This part closes the bottom of a pneumatic gripper and carries its two jaws. Heights are from the gripper body's lower face, 25 by 34 mm with a 22 mm bore in its middle. The piston's underside is 31 mm up with the jaws open; after 11.1 mm of travel it must be stopped, leaving the jaws 1 mm apart. Its 8 mm rod needs guiding, and a return spring of 14.2 mm inside diameter stands round it, seated 2 mm up. The jaws turn on 4 mm pins along the 25 mm side, 9 mm to each side of the axis and 48 mm down; jaws and links make a pack 12.2 mm wide. The rod's own 4 mm link pin is pushed in sideways, 11.2 mm down, once all is assembled. A blocked stroke pushes the jaws along their pins with 190 N, 73 mm down. We need 400 a year in oily, dusty air.

Guide, piston stop and jaw pivots must line up, so one piece does all three, milled from 6061 and anodised.

On top, a 2 mm spigot of 21.95 mm centres it in the bore and seats the spring. From there a 13 mm boss rises inside the spring to 19.9 mm above the body's face, exactly where the piston has to stop. The boss holds a pressed-in dry bush, 15 mm long, that guides the rod.

Below a 6 mm web, a 12.4 mm slot takes jaws and links with 0.1 mm a side. The two cheeks are 6.3 mm thick, and the jaw pins sit tight in them in 3.98 mm holes. A 5 mm hole through both cheeks lets the link pin in. That is the weakest place: if one cheek carried the whole 190 N over 62 mm, it would see 11.8 N m / 192 mm³ = 61 MPa.

Two M3 screws, 14 mm to each side, hold the fork just outside the bore.

The part in FreeCAD (millimetres):

```python
"""Jaw fork, the right way up; the gripper body's lower face is at z = -152."""

import math
import FreeCAD as App
import Part
from FreeCAD import Vector

PX = Vector(1, 0, 0)
DOWN = Vector(0, 0, -1)
SIDES = (-1, 1)
CLEARANCE = {3: 3.4, 4: 4.5, 5: 5.5, 6: 6.6, 8: 9, 10: 11}
LEAD_IN = 0.5


def drilled(points, way, d, depth):
    return [Part.makeCylinder(d / 2, depth, Vector(*p), way) for p in points]


def fitted(points, way, d, depth):
    """Holes with a lead-in at the mouth."""
    r = d / 2
    holes = []
    for p in points:
        at = Vector(*p)
        lead_in = Part.makeCone(r + LEAD_IN, r, LEAD_IN, at, way)
        holes.append(lead_in.fuse(Part.makeCylinder(r, depth - LEAD_IN, at + way * LEAD_IN, way)))
    return holes


def cleared(points, way, m, depth):
    return drilled(points, way, CLEARANCE[m], depth)


def on_z(z, points):
    return [(x, y, z) for x, y in points]


def polar(r, degrees):
    return r * math.cos(math.radians(degrees)), r * math.sin(math.radians(degrees))


def span(ends):
    return ends[1] - ends[0]


GRIP_CLAMP_Z = (-79, -53)
GRIPPER = (25, 34)
GRIPPER_Z = (-152, GRIP_CLAMP_Z[0])
GRIP_BORE = 22
GRIP_BORE_TOP = -107
FORK_Z, FORK_WEB, FORK_GAP, FORK_SPIGOT, FORK_SCREWS = (-206, GRIPPER_Z[0]), 6, 12.4, 2, [(0, s * 14) for s in SIDES]
PISTON_H = 14
PISTON_ROD = 8
ROD_BUSH, STOP_BOSS = (10, PISTON_ROD, 15), 13  # the piston stops on the boss that holds its bush, with the jaws 1 mm apart
JAW_PIVOT = (9, -200)
JAW_TAIL = 24
JAW_TAIL_LEAN = 14
JAW_OPEN = 17
LINK_L = 15
PIN_TIGHT = 3.98
SPRING_Z = (FORK_Z[1] + FORK_SPIGOT, GRIP_BORE_TOP - PISTON_H)


def toggle(opening):
    """The tail pin (y, z) of a jaw that stands open by that angle, and the height of the piston's pin."""
    dz, dy = polar(JAW_TAIL, JAW_TAIL_LEAN - opening)
    y, z = JAW_PIVOT[0] + dy, JAW_PIVOT[1] + dz
    return (y, z), z + math.sqrt(LINK_L ** 2 - y ** 2)


CENTRE_PIN_Z = toggle(JAW_OPEN)[1]
GRIP_STROKE = CENTRE_PIN_Z - toggle(0)[1]
STOP_BOSS_Z = SPRING_Z[1] - GRIP_STROKE
FORK_SCREW_HOLES = cleared(on_z(FORK_Z[1], FORK_SCREWS), DOWN, 3, FORK_WEB)
FORK_HOLES = (fitted([(0, 0, STOP_BOSS_Z)], DOWN, ROD_BUSH[0] - 0.02, STOP_BOSS_Z - FORK_Z[1] + FORK_WEB) + FORK_SCREW_HOLES
              + fitted([(-GRIPPER[0] / 2, s * JAW_PIVOT[0], JAW_PIVOT[1]) for s in SIDES], PX, PIN_TIGHT, GRIPPER[0])
              + drilled([(-GRIPPER[0] / 2, 0, CENTRE_PIN_Z)], PX, 5, GRIPPER[0]))


def disc(d, z0, z1):
    return Part.makeCylinder(d / 2, z1 - z0, Vector(0, 0, z0))


part = Part.makeBox(GRIPPER[0], GRIPPER[1], span(FORK_Z), Vector(-GRIPPER[0] / 2, -GRIPPER[1] / 2, FORK_Z[0]))
part = part.makeFillet(2, [e for e in part.Edges if e.BoundBox.ZLength > 1])
part = part.fuse(disc(GRIP_BORE - 0.05, FORK_Z[1], SPRING_Z[0]))
part = part.fuse(disc(STOP_BOSS, SPRING_Z[0], STOP_BOSS_Z))
part = part.cut(Part.makeBox(FORK_GAP, GRIPPER[1], span(FORK_Z) - FORK_WEB,
                             Vector(-FORK_GAP / 2, -GRIPPER[1] / 2, FORK_Z[0])))
for hole in FORK_HOLES:
    part = part.cut(hole)

result = part.removeSplitter()
Part.show(result)
```
